- Top fitting of a drop-out fuse holder: it seats the fuse link, takes a screw cap and gives the lineman's stick something to pull and push.
- Datum: the fuse tube's upper end, on its axis.
- Tube: 23.8 mm across, with a 25 mm shoulder 33.5 mm below. The tube's end must locate the fitting.
- Cross pin, 3 x 24 mm: 14 mm below, 12.5 mm in front.
- Link: 19 mm button seated 21 mm above; its 8 mm tube passes down through.
- Cap: M22 x 1.5, 9 mm of thread, lower edge 9 mm below the button's seat, or up to 3 mm lower with thin buttons.
- Guide hooks: 36 mm clear between them, reaching about 29 mm in front.
- Fixed bar: face 25.5 mm behind, from 1 to 22 mm below. Overtravel must end there within 1 mm.
- Stick: eye at least 22 mm across, 200 N down or back.
- Gas blast inside, peak unknown.
- Rain, frost, -40 to +40 °C. Make 30,000 a year.

A stick from the ground has to find this eye, so I make it 32 mm across, well over the 22 mm asked. Its centre is 49 mm in front of the tube, which puts the whole opening ahead of the hooks.

Ring, web, sleeve and bumper are one brass casting from a gravity die. The ring lies in the parting plane, and its oval section, 5.5 x 9 mm, releases from both halves. I estimate 65 MPa in it at 200 N, which a proof load must confirm.

The sleeve, 31.5 mm across, leaves 2.25 mm each side between the hooks. Its 24 mm socket is 33 mm deep, so the tube's end meets the floor before the shoulder touches. The bumper stops 0.9 mm short of the bar.

The threaded neck has a 13 mm bore, which clears the link's tube and leaves a 3 mm wide ring under the button. A 3 mm relief below the thread lets the cap screw further down on a thin button. The shoulder lies 13 mm below the seat, so even then the cap stays 1 mm clear.

The model, in build123d:

```python
"""Upper ferrule. Origin on the axis at the fuse tube's lower end, 323 mm below the brief's datum; z is up, x to the front."""

from build123d import *

UPPER_REACH = 61
TUBE_X = 171
TUBE_D = 25
SOCKET_D = 24
BORE = 13
TUBE_LENGTH = 323
FERRULE_D = 31.5
UPPER_FROM, SHOULDER_Z, NECK_Z = 290, 331, 344
NECK_D = 22
RELIEF_W = 3
NECK_RELIEF_D = 19.7
NECK_THREAD = NECK_Z - SHOULDER_Z - RELIEF_W
BUMPER_Z, BUMPER_H, BUMPER_GAP = 314.5, 7, 0.9  # the gap is to the fixed bar, which ends the overtravel
RING_AT, RING_BORE, RING_WIRE = (49, 294), 32, 5.5
RING_W, RING_WEB = 9, 6  # for a pull of 200 N
PIN_D, PIN_LENGTH, PIN_BOSS, LOWER_PIN_Z, UPPER_PIN_Z = 3, 24, 8, 21, 309
DRAFT = 2
BAR_T = 5
HOOK_BAR_X = 82
CONTACT_X = TUBE_X - UPPER_REACH
UP = (Align.CENTER, Align.CENTER, Align.MIN)
DOWN = (Align.CENTER, Align.CENTER, Align.MAX)
ACROSS = (90, 0, 0)


def xz(point, y=0):
    return Vector(Vector(point).X, y, Vector(point).Y)


FERRULE_PINS = [(-TUBE_D / 2, LOWER_PIN_Z), (TUBE_D / 2, LOWER_PIN_Z), (TUBE_D / 2, UPPER_PIN_Z)]


def upper_ferrule_casting():
    ring_r = (RING_BORE + RING_WIRE) / 2
    with BuildPart() as casting:
        with Locations((0, 0, UPPER_FROM)):
            Cylinder(FERRULE_D / 2, SHOULDER_Z - UPPER_FROM, align=UP)
        fillet(casting.edges().sort_by(Axis.Z)[-1], 3.5)
        with BuildSketch(Plane.XZ):  # web and bumper
            Polygon((10, UPPER_FROM + 2), (RING_AT[0], UPPER_FROM + 1), (RING_AT[0], RING_AT[1] + 4), (10, SHOULDER_Z - 5), align=None)
            with Locations(RING_AT):
                Circle(ring_r, mode=Mode.SUBTRACT)
            with Locations((HOOK_BAR_X + BAR_T / 2 + BUMPER_GAP - CONTACT_X, BUMPER_Z)):
                RectangleRounded(FERRULE_D / 2, BUMPER_H, 1, align=(Align.MIN, Align.CENTER))
        extrude(amount=RING_WEB / 2, both=True, taper=DRAFT)
        fillet(casting.edges(Select.NEW), 1.5)
        with BuildSketch(Plane.XZ), Locations(FERRULE_PINS[2]):
            Circle(PIN_BOSS / 2)
        extrude(amount=PIN_LENGTH / 2, both=True, taper=DRAFT)
        with BuildSketch(Plane(xz(RING_AT))), Locations((ring_r, 0)):
            Ellipse(RING_WIRE / 2, RING_W / 2)
        revolve(axis=Axis(xz(RING_AT), (0, 1, 0)))
    return casting.part


casting = upper_ferrule_casting()
with BuildPart() as ferrule:
    add(casting)
    with Locations((0, 0, SHOULDER_Z)):
        Cylinder(NECK_RELIEF_D / 2, RELIEF_W, align=UP)
    with Locations((0, 0, NECK_Z)):
        Cylinder(NECK_D / 2, NECK_THREAD, align=DOWN)
    chamfer(ferrule.edges().sort_by(Axis.Z)[-1], 1)
    Cylinder(SOCKET_D / 2, TUBE_LENGTH, align=UP, mode=Mode.SUBTRACT)
    Cylinder(BORE / 2, NECK_Z, align=UP, mode=Mode.SUBTRACT)
    with Locations(xz(FERRULE_PINS[2])):
        Cylinder(PIN_D / 2, FERRULE_D, rotation=ACROSS, mode=Mode.SUBTRACT)

result = ferrule.part
```
